The tail of an 850 g school robot rolls on a pair of small wheels, and this axle joins them. It turns in a round hole, 4.9 mm across over the middle 6.2 mm of a block 7.4 mm wide. A wheel 3.8 mm wide sits on each side, its centre 5.8 mm from the block's middle. The wheels' holes are crosses, 4.80 mm across with 1.89 mm slots, and low ribs narrow one pair of slots to 4.65 mm. The wheels must turn with the axle and stay on, yet pupils take the set apart by hand. At worst the whole robot, 8.3 N, rests on one wheel. It runs dry, on classroom floors. Lengths in this kit go in steps of 8 mm. We need 100,000 a year.

Acetal suits an axle that runs dry in a plastic hole, and it moulds to size without machining. The section is a cross, 4.70 mm over arms 1.85 mm thick. That leaves 0.2 mm of play in the round hole, and 0.05 mm of squeeze on the wheels' ribs.

Block and wheels together take 15.4 mm. I make the axle three steps long less 0.2 mm, 23.8 mm. About 4.2 mm then stands out on each side, so a pupil can start it by pushing on its end. Both ends are chamfered by 0.6 mm to find the cross holes.

With 8.3 N on one wheel, the lever to the end of the full bore is 2.7 mm. That makes 22 N·mm on 6.9 mm³, about 3 MPa.

The model, in CadQuery:

```python
"""Axle 3."""

import cadquery as cq

PITCH = 8
AXLE_D, AXLE_ARM, AXLE_SHORT = 4.7, 1.85, 0.2

cells = 3

length = cells * PITCH - AXLE_SHORT

cross = (
    cq.Workplane("XY")
    .box(AXLE_D + 1, AXLE_ARM, length)
    .union(cq.Workplane("XY").box(AXLE_ARM, AXLE_D + 1, length))
)
turned = (
    cq.Workplane("XY")
    .cylinder(length, AXLE_D / 2)
    .edges("%CIRCLE")
    .chamfer(0.6)
)

result = cross.intersect(turned)
```
